A small flying toy carries its battery loose in a shallow bay, and something has to fix it to the bay's floor. Origin: the middle of the floor.

- The battery is a soft pouch of 3.5 g, 17 mm along x and 15 mm along y, centred at (−1.5, 0). Its edges are rounded by 1 mm.
- The floor has four air slots, each 6 mm along x and 1.6 mm wide, centred at (±4, ±5.6). They must stay open.
- In a crash the battery pulls sideways with about 7 N.
- At most 0.8 mm of height is free under the pouch.
- The pouch must not be pierced or pinched, and must come out for replacement.
- 200,000 a year.

Double-sided foam tape fixes the pouch without a clip or a hard edge against the foil, and it peels off with the battery. It is die cut from sheet.

The slots leave a band 9.6 mm wide along the middle of the floor. A pad 8 mm wide lies in it with 0.8 mm to spare on each side. Along x the pouch is flat for 15 mm between its rounded edges, so the pad is 15 mm long and sticks over its whole length.

That gives 120 mm². The crash load of 7 N is then 0.06 MPa in shear, little for such tape. At 0.5 mm thick the pad evens out a slightly bulged pouch and stays under the height limit. The corners are rounded by 0.5 mm.

CAD program (CadQuery, mm):

```python
"""Cell pad, drawn about its own middle with its length along y. In the bay it is turned by 90 degrees, so that its length lies along x, and centred under the pouch at (-1.5, 0)."""

import cadquery as cq

PAD_W, PAD_L, PAD_T = 8, 15, 0.5
FOAM_R = 0.5
width = PAD_W
length = PAD_L
thickness = PAD_T

result = (
    cq.Workplane("XY")
    .box(width, length, thickness, centered=(True, True, False))
    .edges("|Z")
    .fillet(FOAM_R)
)
```
